- Carries one air gripper below it, or the valve block on top, under two beams of a robot's pail gripper. One design should serve both.
- Datum: the plate's centre, with x across the beams.
- Beams: 40 mm wide, centred at x = ±80 mm, one M8 slot nut in each.
- Gripper and valve block: four M6 each, at x = ±40, y = ±17 mm.
- A sensor bracket sits on the upper face outside one beam, held by two M4 at x = −113, y = ±11 mm.
- Load: 670 N down through the four M6, with hard stops counted.
- Neighbouring plates are centred 155 mm or more away along the beams.
- Hosed down; light weight wanted.
- 2,000 a year.

Since gripper and valve block share one hole pattern, a single flat plate with all the holes covers every place. At 2,000 a year, laser cutting from 10 mm 6061-T6 needs no tool beyond a drill jig. The plate is tumbled and anodised.

It is 250 mm long because the sensor bracket needs a seat beyond the beam's outer edge at 100 mm. Keeping it symmetrical puts both ends at 125 mm. The width of 80 mm leaves at least 75 mm to the next plate.

The weakest section runs through two of the M6 holes: 335 N × 40 mm = 13.4 N m over 66.8 mm of width gives 12 MPa. The thickness is therefore generous for strength, and it gives the M4 threads 10 mm of depth, so the bracket needs no nuts. The other holes are plain: 9 mm for the beams and 6.6 mm for the gripper.

The model, in FreeCAD:

```python
"""Station plate."""

import FreeCAD as App
import Part
from FreeCAD import Vector

CLEAR = {3: 3.4, 4: 4.5, 5: 5.5, 6: 6.6, 8: 9, 10: 11, 12: 13.5, 16: 17.5, 24: 26}
BEAM_AT = 80
STATION_LONG, STATION_WIDE, STATION_THICK = 250, 80, 10


def corners(u, v):
    return [(u, v), (-u, v), (-u, -v), (u, -v)]


def drill(spots, d, depth, x=0):
    return [Part.makeCylinder(d / 2, depth, Vector(x + u, v, 0)) for u, v in spots]


STATION_SPOTS = [(BEAM_AT, 0), (-BEAM_AT, 0)]
BODY_SPOTS = corners(40, 17)
SENSOR_AT = 12 - STATION_LONG / 2
SENSOR_SPOTS = [(0, -11), (0, 11)]
STATION_HOLES = (
    drill(BODY_SPOTS, CLEAR[6], STATION_THICK)
    + drill(SENSOR_SPOTS, 4, STATION_THICK, SENSOR_AT)  # tapped through
    + drill(STATION_SPOTS, CLEAR[8], STATION_THICK)
)

plate = Part.makeBox(STATION_LONG, STATION_WIDE, STATION_THICK, Vector(-STATION_LONG / 2, -STATION_WIDE / 2, 0))
upright = [e for e in plate.Edges if abs(e.CenterOfMass.z - STATION_THICK / 2) < 1e-6]
plate = plate.makeFillet(4, upright)
plate = plate.cut(STATION_HOLES)

result = plate
Part.show(result)
```
